- Takes the motor's torque into a small cart drive's gearbox.
- Measured from the shoulder on its shaft: the seat is 10.03 mm across and 8 mm long, plain, with no key.
- The motor's pinion has 15 teeth, module 0.8, 16.26° left hand, shift +0.3, and runs from -0.3 to 9.7 mm at 40 mm centres.
- Reduction wanted: 5.4 to 1.
- In front, another gear and a shaft's end stop at -1 mm. Behind, fixed bosses begin at 8 mm. The housing wall is 35.2 mm from the axis.
- Motor: 1.05 N m at peak, 4,060 rpm, reversing.
- Quiet running matters; grease only.
- 2,000 a year.

Fifteen teeth times 5.4 make 81, right hand. At module 0.8 and a shift of -0.3 the gear is 68.6 mm across its tips, which leaves 0.9 mm to the housing wall.

It is a plain disc, 7 mm wide, with 1 mm free before and behind. The load allows it: 1.05 x 5.4 = 5.7 N m at 33.75 mm is 168 N, about 75 MPa at the tooth root with a form factor of 0.4.

The bore is a plain 10 mm. On its seat the 0.03 mm press fit holds about 36 N m at a friction of 0.12, so a keyway would only add a broaching cut. Chamfers of 0.4 mm lead the shaft in.

This is the fast mesh, so the teeth are helical. The gear is 16MnCr5, turned, hobbed and case-hardened, with the bore ground last.

CAD program (build123d, mm):

```python
"""Lay gear. The shoulder on its shaft lies at z = 74.5, and z runs to the rear."""

import math
from functools import cache
from build123d import *

BACKLASH = 0.05
SHIFT = 0.3
CENTRES = 40.0  # two helical stages, reverted
IN_MODULE, IN_TEETH, MOTOR_TEETH = 0.8, 81, 15
IN_HELIX = math.degrees(math.acos(IN_MODULE * (IN_TEETH + MOTOR_TEETH) / 2 / CENTRES))
IN_Z = (74.5, 81.5)
LAY_SEAT = 10.0


def polar(r, angle, centre=(0.0, 0.0)):
    return (centre[0] + r * math.cos(math.radians(angle)), centre[1] + r * math.sin(math.radians(angle)))


def trace(corners, closed=True):
    """Lines and arcs (start, end, centre or None) through corners (a, b) or (a, b, radius)."""
    stops = []
    for i, corner in enumerate(corners):
        here = Vector(*corner[:2])
        if len(corner) == 2 or not closed and i in (0, len(corners) - 1):
            stops.append((here, here, None))
            continue
        back, on = ((Vector(*corners[k % len(corners)][:2]) - here).normalized() for k in (i - 1, i + 1))
        half = math.radians(back.get_angle(on)) / 2
        leg = corner[2] / math.tan(half)
        stops.append((here + back * leg, here + on * leg, here + (back + on).normalized() * (corner[2] / math.sin(half))))
    path = []
    for i, stop in enumerate(stops):
        if stop[2] is not None:
            path.append(stop)
        if closed or i + 1 < len(stops):
            path.append((stop[1], stops[(i + 1) % len(stops)][0], None))
    return path


def outline(corners, plane=Plane.XY):
    """A closed sketch through corners, rounded where they name a radius."""
    with BuildSketch(plane) as sketch:
        with BuildLine():
            for start, end, centre in trace(corners):
                if centre is None:
                    Line(start, end)
                else:
                    ThreePointArc(start, centre + (start + end - centre * 2).normalized() * (start - centre).length, end)
        make_face()
    return sketch.sketch


def section(corners):
    """Half of a round piece's section, as (radius, z)."""
    return outline(corners, Plane.XZ)


@cache
def peg(r0, r1, z0, z1):
    """A boss or a cored hole on the z axis."""
    with BuildPart() as part:
        revolve(section([(0, z0), (r0, z0), (r1, z1), (0, z1)]), Axis.Z)
    return part.part


def tip_radius(module, teeth, helix, shift=0.0):
    return module * (teeth / 2 / math.cos(math.radians(helix)) + 1 + shift)


def lead(module, teeth, helix):
    """How far a tooth advances in one turn; negative for a left hand."""
    return math.pi * module * teeth / math.sin(math.radians(helix))


def toothed(module, teeth, helix, shift, span, mesh_z, bore, backlash=BACKLASH):
    """An involute helical rim over span, with a tooth on +x at mesh_z."""
    slant = math.cos(math.radians(helix))
    pressure = math.atan(math.tan(math.radians(20)) / slant)
    pitch_r, tip = module * teeth / 2 / slant, tip_radius(module, teeth, helix, shift)
    base, root = pitch_r * math.cos(pressure), tip - 2.25 * module
    involute = lambda a: math.tan(a) - a
    at_base = (math.pi / 2 + 2 * shift * math.tan(math.radians(20))) / teeth - backlash / 2 / pitch_r + involute(pressure)
    half = lambda r: math.degrees(at_base - involute(math.acos(min(base / r, 1))))
    radii = [root + (tip - root) * k / 5 for k in range(6)]
    twist = 360 / lead(module, teeth, helix)
    with BuildSketch(Plane.XY.offset(span[0])) as face:
        with BuildLine():
            for k in range(teeth):
                a = 360 * k / teeth + twist * (span[0] - mesh_z)
                Spline([polar(r, a - half(r)) for r in radii])
                ThreePointArc(polar(tip, a - half(tip)), polar(tip, a), polar(tip, a + half(tip)))
                Spline([polar(r, a + half(r)) for r in reversed(radii)])
                ThreePointArc(polar(root, a + half(root)), polar(root, a + 180 / teeth), polar(root, a + 360 / teeth - half(root)))
        make_face()
    width = span[1] - span[0]
    with BuildPart() as part:
        add(Solid.extrude_linear_with_rotation(face.sketch.face(), (0, 0, span[0]), (0, 0, width), twist * width))
        if bore:
            add(peg(bore / 2, bore / 2, span[0] - 1, span[1] + 1), mode=Mode.SUBTRACT)
    return part.part


def key_top(shaft_d, key):
    return shaft_d / 2 - key[3] + key[1] + 0.3


def keyway(shaft_d, key, span):
    """The slot through a hub, on +x."""
    with BuildPart() as part:
        with Locations((0, 0, span[0] - 1)):
            Box(key_top(shaft_d, key), key[0], span[1] - span[0] + 2, align=(Align.MIN, Align.CENTER, Align.MIN))
    return part.part


def chamfered_bore(bore, span):
    r = bore / 2
    with BuildPart() as part:
        revolve(section([(0, span[0]), (r + 0.4, span[0]), (r, span[0] + 0.4), (r, span[1] - 0.4), (r + 0.4, span[1]), (0, span[1])]), Axis.Z)
    return part.part


module = IN_MODULE
teeth = IN_TEETH
helix = IN_HELIX
shift = -SHIFT
span = IN_Z
mesh_z = sum(IN_Z) / 2
bore = LAY_SEAT
key = None

with BuildPart() as part:
    add(toothed(module, teeth, helix, shift, span, mesh_z, 0))
    add(chamfered_bore(bore, span), mode=Mode.SUBTRACT)
    if key:
        add(keyway(bore, key, span), mode=Mode.SUBTRACT)

result = part.part
```
